We need a housing for the strain wave gear at a robot's elbow. It joins the gear's fixed ring to the upper arm and keeps the grease in. Two a year.

All heights are from the arm's outboard face, on the elbow axis:
- The arm has a 21 mm bearing seat; the bearing's outer ring lies 1.5 mm below the face.
- The output shaft's flange, 23.8 mm in diameter, turns between 15.5 and 26.5 mm.
- Above it turns the flexible cup, 35 mm in diameter.
- The gear's fixed ring sits at 38 mm. It is 50 mm outside, with a 38 mm pilot 1.5 mm long, and is held by six M3 on a 44 mm circle. An O-ring with 0.6 mm cord seals round the pilot.
- A home switch, M4 x 0.5, looks at the flange from the side, at 24 mm.

The peak torque is 12 N m. The ring must run true to the shaft's bearings.

Concentricity decides the process: a turned part with a pilot at each end. At the foot a 21 mm spigot, 1.5 mm long, enters the arm's bearing seat with 0.01 mm of play. At the top a 38 mm bore takes the gear ring's pilot, with a shallow step for the O-ring.

The gear stands well off the arm, so the outside is a plain 50 mm barrel. A 6 mm wall round the 38 mm bore takes the six ring screws and leaves 1.5 mm to the cup.

Inside, a floor lies 21 mm above the arm. Four M3 on a 30 mm circle go down through it, with their heads beside the turning flange. At 3.2 kN each and a friction of 0.1 they hold 4 × 320 × 0.015 = 19 N m against 12. A 25 mm pocket clears the flange by 0.6 mm.

The switch has a radial thread with a flat spot for its lock nut. 7075-T6 keeps it light and holds the fine threads.

The part in build123d (millimetres):

```python
"""Elbow housing. z = 0 lies 14 mm above the arm's outboard face, on the elbow axis; +z points away from the arm."""

import math
from types import SimpleNamespace as Sizes
from build123d import *

PITCH = {2: 0.4, 3: 0.5, 4: 0.7, 5: 0.8, 6: 1}
CLEAR = {2: 2.4, 3: 3.4, 4: 4.5, 5: 5.5, 6: 6.6}
BEARINGS = {"688": Sizes(name="688", d=8, D=16, b=5, shoulder=10.4, lip=13.5), "6801": Sizes(name="6801", d=12, D=21, b=5, shoulder=14.8, lip=18.5),
            "6901": Sizes(name="6901", d=12, D=24, b=6, shoulder=15.8, lip=21), "6902": Sizes(name="6902", d=15, D=28, b=7, shoulder=19, lip=25),
            "6903": Sizes(name="6903", d=17, D=30, b=7, shoulder=21, lip=26.5), "6804": Sizes(name="6804", d=20, D=32, b=7, shoulder=23.6, lip=29),
            "6805": Sizes(name="6805", d=25, D=37, b=7, shoulder=28.6, lip=34),
            "3804": Sizes(name="3804", d=20, D=32, b=10, shoulder=23.6, lip=29, sold_as="double-row ball bearing 3804-2RS"),
            "3902": Sizes(name="3902", d=15, D=28, b=10, shoulder=19, lip=25, sold_as="double-row ball bearing 3902-2RS"),
            "3010": Sizes(name="3010", d=30, D=55, b=10, shoulder=35, lip=49, sold_as="sealed crossed roller bearing 30x55x10, static rating 8.3 kN")}
LEAD = 0.5
PILOT = 0.01  # play of the pilots that centre a gear's parts, turned to 0.005: the three between flexspline and circular spline add up to 0.015 off centre
T2 = Sizes(name="T2.5", pitch=2.5, under=0.5, tooth=0.7, back=0.7, width=6, face=10, dish=4, big=54, m=3)
SPIGOT = 1.5
NECK_H = 4
FLOOR = 7
FLANGE_TOP = 12.5
CAP_T = 5
CORD_ROOM = (0.8, 0.46)
HUB_ROOM = (24, 13.5)
INPUT_SPACER = 2.5
CAP_NECK = 38
HUB_PLAY = 0.5
CAP_END = 3
SWITCH_Z = 10
SWITCH_PITCH = 0.5
SWITCH_SPOT = (8.5, 0.5)
RING_THREAD = 8.5
WAIST_TOP = 14.5
WAIST_WALL = 5.5


def gear_sizes(motor_screw, necked=True, **given):
    """length: of the set, from the flexspline's face to the end of the wave generator's hub; hub: its diameter, and the wave generator's length."""
    g = Sizes(**{"waist": given["d"], "drum": 0, **given})
    g.top, g.hub_end = FLANGE_TOP + g.cup_l, FLANGE_TOP + g.length
    g.rim, g.hub_z, g.set_z = g.top - g.ring_w, g.hub_end - g.hub[1], g.hub_end - 3
    g.flange, g.clamp_z = g.boss + 0.8, FLANGE_TOP + g.boss_t
    g.input_z, g.floor_d = g.top + HUB_ROOM[1], g.waist - 2 * WAIST_WALL if g.waist < g.d else g.pilot
    g.pulley_z = g.input_z + 2 * INPUT.b + INPUT_SPACER - g.belt.dish
    g.motor_z = g.hub_end + HUB_PLAY + motor_screw + CAP_END
    g.cap_t, g.cap_neck = (CAP_T, CAP_NECK) if necked else (g.motor_z - g.top, g.d)
    return g


INPUT = BEARINGS["688"]
G14 = gear_sizes(size=14, ratio=100, d=50, ring_w=6, cup_d=35, cup_l=17.5, length=28.5, hub=(14, 17.6), pilot=38, boss=23, boss_t=2.5, centre=11, boss_pcd=17, boss_m=4, boss_n=6, dowel_pcd=18.5, ring_holes=6,
                 ring_pcd=44, ring_n=6, neck=38, foot_pcd=30, foot_m=3, foot_n=4, near=BEARINGS["6801"], far=None, square=9, bolt=4, clamp=(24.5, 2), boss_screw=10, belt=T2, motor_screw=2, necked=False,
                 grams=(40, 19, 31), rated=7.8, peak=28)
GAP = 0.5


def shaft_sizes(name, gear, cheek, grip, gap=GAP, tongue=0, cross=0, lip=0, drawn=0, bite=8, **others):
    """cheek: the wall that holds the bearing; gap: from there to the driven link; grip: the depth of its square; tongue, cross: its width in a fork; lip: what is left of the wall under a pair of bearings."""
    s = Sizes(name=name, gear=gear, cheek=cheek, grip=grip, gap=gap, tongue=tongue, cross=cross, lip=lip, pair=lip > 0, drawn=drawn, bite=bite, span=cheek + gap + tongue + cross + GAP,
              near=gear.near, far=gear.far, square=gear.square, seated=False, stand=0)
    return Sizes(**{**vars(s), **others})


ARM = shaft_sizes("Elbow shaft", G14, cheek=22, grip=8, gap=1, lip=1.5, drawn=55, bite=5, stand=14)
X = Vector(1, 0, 0)
Y = Vector(0, 1, 0)
DOWN = (Align.CENTER, Align.CENTER, Align.MAX)
MIDDLE = [(0, 0)]


def facing(origin, way, across=None):
    """The plane of a face that looks along way."""
    return Plane(origin, x_dir=across or (Y if abs(way.X) > 0.5 else X), z_dir=way)


def level(z):
    return Plane.XY.offset(z)


def ring_of(pcd, count, start=None):
    turns = [math.radians((180 / count if start is None else start) + 360 * k / count) for k in range(count)]
    return [(pcd / 2 * math.cos(t), pcd / 2 * math.sin(t)) for t in turns]


def ring_spots(g, count):
    """So many of the holes in a gear's circular spline."""
    return ring_of(g.ring_pcd, count, 30)


def outline(plane, corners, discs=(), blend=0):
    """A sketch from corners (u, v, radius if rounded) and discs (u, v, radius); blend rounds the hollow corners where they meet."""
    with BuildSketch(plane) as sketch:
        Polygon(*[c[:2] for c in corners], align=None)
        for u, v, r in (c for c in corners if len(c) > 2):
            fillet(sketch.vertices().sort_by_distance((u, v, 0))[0], r)
        for u, v, r in discs:
            with Locations((u, v)):
                Circle(r)
        if blend:
            face = sketch.face()
            hollow = [p for p in sketch.vertices() if sum(face.is_inside((p.X + u, p.Y + v, 0)) for u, v in ring_of(0.4, 48)) > 25]
            fillet(hollow, blend)
    return sketch.sketch


def turned(profile, mode=Mode.ADD):
    """Revolves a profile of (diameter, z) about z."""
    revolve(outline(Plane.XZ, [(d / 2, z) for d, z in profile]), Axis.Z, mode=mode)


def bore(plane, spots, d, depth, lead=0):
    with Locations(plane), Locations(*spots):
        Cylinder(d / 2, depth, align=DOWN, mode=Mode.SUBTRACT)
        if lead:
            Cone(d / 2, d / 2 + lead, lead, align=DOWN, mode=Mode.SUBTRACT)


def tap(plane, spots, m, depth, through=False, pitch=0):
    bore(plane, spots, m, depth)
    if not through:
        pitch = pitch or PITCH[m]
        bore(plane, spots, m - pitch, depth + 2 * pitch)


def seal_step(g, z, way):
    """The mouth of a recess that takes the circular spline's pilot, with the step for its O-ring."""
    return [(g.pilot + 2 * CORD_ROOM[0], z), (g.pilot + 2 * CORD_ROOM[0], z + way * CORD_ROOM[1]), (g.pilot, z + way * CORD_ROOM[1])]


g = G14
stand = ARM.stand

spigot, spot = g.near.D - PILOT, facing((g.waist / 2, 0, SWITCH_Z), X)
foot = [(g.d - 2 * LEAD, -stand), (g.d, LEAD - stand)] if stand else [(g.neck, 0), (g.neck, NECK_H), (g.waist - 3, NECK_H), (g.waist, NECK_H + 1.5)]
shoulder = [(g.waist, WAIST_TOP), (g.d - 2 * LEAD, WAIST_TOP), (g.d, WAIST_TOP + LEAD)] if g.waist < g.d else []
ledge = [(g.pilot, WAIST_TOP - 1), (g.floor_d, WAIST_TOP - 1)] if g.waist < g.d else []
with BuildPart() as housing:
    turned([(g.near.lip, -SPIGOT - stand), (spigot - 0.6, -SPIGOT - stand), (spigot, 0.3 - SPIGOT - stand), (spigot, -stand), *foot, *shoulder, (g.d, g.rim),
            *seal_step(g, g.rim, -1), *ledge, (g.floor_d, FLOOR), (g.flange + 1.2, FLOOR), (g.flange + 1.2, 1), (g.near.lip, 1)])
    bore(level(FLOOR), ring_of(g.foot_pcd, g.foot_n), CLEAR[g.foot_m], FLOOR + stand)
    tap(level(g.rim), ring_spots(g, g.ring_n), 3, RING_THREAD)
    tap(spot, MIDDLE, 4, (g.waist - g.floor_d) / 2 + 0.5, through=True, pitch=SWITCH_PITCH)
    bore(spot, MIDDLE, *SWITCH_SPOT)

result = housing.part
```
